Design the housing for the terminals that set off a robot's disruptor charges. A gloved operator connects two firing lines on its left face, then arms them with a switch between the two pairs of terminals.

The datum is the middle of a 20 mm cable hole in the roof below, x to the rear, y to the right. The roof reaches from x = -67 to 72 and from y = -45 to 40. It has M4 threads at (±40, 8).

The switch has an M16 x 1 barrel, 14 mm long, and a guard 32 mm wide and 16 mm high. Four M3 x 6 button screws, set in sealing threadlocker, stand round it at x = -19 and 25, 10 and 34 mm above the roof. Each of the four terminals sits in an insulating bush with an M10 x 1.5 thread, 6 mm long, under a 13 mm flange. A gasketed lid closes the top with four M4 screws at (±58, ±27).

It stands in the rain and takes knocks. We make 60 robots a year, with one box each.

Threads decide the process. The lid and the bushes all screw into this part, and a folded sheet box would be too thin for them. So I mill it from a 6061 block, which also gives a flat, unbroken rim for the gasket.

The outside is 128 by 66 by 43 mm, inside the roof's edges. The end walls are 11 mm thick, to hold the lid's blind M4 threads, none of which opens into the room. The long walls are 4 mm, which gives an M10 bush 2.7 turns. The floor is 3 mm, with two 4.5 mm screw holes and the 20 mm cable hole. The pocket's corners have 6.5 mm radii, so a 12 mm cutter can reach its 40 mm depth.

The terminals stand in pairs at x = -42 and 46, at heights of 12 and 26 mm. Their flanges clear each other by 1 mm. The switch sits between them in a recess 1 mm deep. The four M3 threads round it go right through the 3 mm of wall that is left, so their screws must be in place to keep the rain out. These screws hold nothing, as the switch is held by its own barrel. Unless you want them for something else, leave out both screws and threads, and the wall has four holes fewer to seal.

CAD program (build123d, mm):

```python
"""Firing box."""

from functools import cache
from build123d import *

Y = Vector(0, 1, 0)
Z = Vector(0, 0, 1)
COARSE = {2.5: 0.45, 3: 0.5, 4: 0.7, 5: 0.8, 6: 1.0, 8: 1.25, 10: 1.5}  # ISO 261 pitches
CLEAR = {2.5: 2.9, 3: 3.4, 4: 4.5, 5: 5.5, 6: 6.6}  # ISO 273 clearance holes
FITTING = 16  # every sealed panel fitting has an M16 x 1 barrel


def corners(u, v, about=(0, 0)):
    return [(about[0] + i * u / 2, about[1] + j * v / 2) for i in (-1, 1) for j in (-1, 1)]


FIRING_BOX = (128, 66, 43)
FIRING_LID_SCREWS = corners(116, 54)
FIRING_FEET = [(-40, 8), (40, 8)]
FIRING_POSTS, FIRING_SWITCH = [(x, z) for x in (-42, 46) for z in (12, 26)], (2, 21)
FIRING_PANEL_SCREWS = corners(44, 24, (3, 22))
POST_BUSH_D = 10
UP_FROM = (Align.CENTER, Align.CENTER, Align.MIN)


def at_y(spots, y):
    return [(x, y, z) for x, z in spots]


def at_z(spots, z):
    return [(x, y, z) for x, y in spots]


def rods(points, way, d, length, mode=Mode.ADD):
    with Locations(*[Plane(p, z_dir=way).location for p in points]):
        Cylinder(d / 2, length, align=UP_FROM, mode=mode)


def holes(points, way, d, depth):
    rods(points, way, d, depth, Mode.SUBTRACT)


def disc(d, z0, z1, mode=Mode.ADD):
    rods([(0, 0, z0)], Z, d, z1 - z0, mode)


def bore(d, z0, z1):
    disc(d, z0, z1, Mode.SUBTRACT)


def blind_taps(points, way, d, depth):
    """Threads of that depth, with the core drilled three pitches further."""
    holes(points, way, d, depth)
    holes(points, way, round(d - COARSE[d], 2), depth + 3 * COARSE[d])


def block(xs, ys, zs, r=0, along=Axis.Z, mode=Mode.ADD):
    """A box between limits, its edges along one axis rounded; all edges if along is None."""
    box = Solid.make_box(xs[1] - xs[0], ys[1] - ys[0], zs[1] - zs[0], Plane((xs[0], ys[0], zs[0])))
    add(box.fillet(r, box.edges().filter_by(along) if along else box.edges()) if r else box, mode=mode)


def pocket(xs, ys, zs, r=0, along=Axis.Z):
    block(xs, ys, zs, r, along, Mode.SUBTRACT)


def span(size, middle=0):
    return middle - size / 2, middle + size / 2


def firing_box_walls(floor, height):
    length, width, _ = FIRING_BOX
    block(span(length), span(width), (0, height), 6)
    pocket(span(length - 22), span(width - 8), (floor, height), 6.5)


@cache
def make_firing_box():
    length, width, height = FIRING_BOX
    with BuildPart() as box:
        firing_box_walls(3, height)
        pocket((-24, 30), (-width / 2, 1 - width / 2), (5, height - 4), 3.5, Axis.Y)  # the switch's panel
        blind_taps(at_z(FIRING_LID_SCREWS, height), -Z, 4, 8)
        holes(at_z(FIRING_FEET, 0), Z, CLEAR[4], 3)
        bore(20, 0, 3)
        holes(at_y(FIRING_POSTS, -width / 2), Y, POST_BUSH_D, 9)
        holes(at_y(FIRING_PANEL_SCREWS, -width / 2), Y, 3, 4)
        for z in (12, 26):
            pocket((length / 2 - 1.5, length / 2), span(40), span(8, z), 3.5, Axis.X)
        holes(at_y([FIRING_SWITCH], -width / 2), Y, FITTING, 4)
    return box.part


result = make_firing_box()
```
